Please design the bearing for the crank shaft of a tomato strainer. It goes into a 19.0 mm bore in an iron boss, from inside the barrel. Take the inner seat face as datum: it is 25 mm across with a small lead-in at the bore, and the boss ends 20.3 mm outward.

The shaft's journal is 14.7 mm. Its 19 mm collar runs 2 mm inward of the datum and pushes outward with the spring's 32 to 40 N, plus the thrust of pressing. An O-ring 12 x 2 sits in a 12.1 mm groove, centred 8 mm outward of the datum. It must seal against juice, and it must also keep the shaft from dropping out, yet let it be pushed out by hand for washing.

The hand puts 40 N on the crank, 155 mm outward of the datum. Speed is about 60 turns a minute, with no oil. 20,000 a year.

Slow running in juice without oil suits acetal. The press fit needs closer sizes than a mould holds, so the bush is turned from rod in one set-up.

It is 25 mm long to take the crank's overhang: 40 N x 145 mm from its middle is 5.8 N·m, or about 350 N at each end, which averages under 4 MPa on the bore. A flange 24 mm wide and 2 mm thick takes the thrust of the collar.

The outside is 19.1 mm, 0.1 mm tight. A 0.3 mm barb passes the boss and springs out beyond it, as a second hold. The bore is 15 mm; pressing in closes it by a little over 0.1 mm, which still leaves running play.

At the O-ring's place the bore has a recess 0.25 mm deep with sloping sides. The ring relaxes there from about 0.6 to 0.35 mm of squeeze, so it seals and also holds the shaft. A cone at the inner end leads the ring in.

The part in CadQuery (millimetres):

```python
"""Bush. z runs outward from the flange's inner face, which lies 2 mm inward of the datum."""

import cadquery as cq

BUSH_D, BUSH_BORE, BUSH_L = 19, 15, 25
BUSH_FLANGE_D, BUSH_FLANGE_T, BUSH_PRESS = 24, 2, 0.1
BARB_H, BARB_L, LEAD_H, LEAD_L = 0.3, 1.8, 0.6, 1.3  # barb outside the boss, lead-ins for it and for the O-ring
SEAL_CORD = 2
SEAL_Z = 10
DETENT_H, DETENT_RAMP = 0.25, 1  # the O-ring springs into this recess of the bush and holds the shaft in


def bush_bore():
    """Radius and z, from the lead-in for the O-ring over its recess to the outer end."""
    r, start, end = BUSH_BORE / 2, SEAL_Z - SEAL_CORD / 2, SEAL_Z + SEAL_CORD / 2
    return [(r + LEAD_H, 0), (r, LEAD_L), (r, start - DETENT_RAMP), (r + DETENT_H, start), (r + DETENT_H, end), (r, end + DETENT_RAMP), (r, BUSH_L)]


seat, flange = (BUSH_D + BUSH_PRESS) / 2, BUSH_FLANGE_D / 2
barb = [(seat, BUSH_L - BARB_L), (seat + BARB_H, BUSH_L - BARB_L), (seat + BARB_H, BUSH_L - LEAD_L), (seat + BARB_H - LEAD_H, BUSH_L)]

result = (
    cq.Workplane("XZ")
    .polyline([(flange, 0), (flange, BUSH_FLANGE_T), (seat, BUSH_FLANGE_T), *barb, *reversed(bush_bore())])
    .close()
    .revolve(360, (0, 0), (0, 1))
)
```
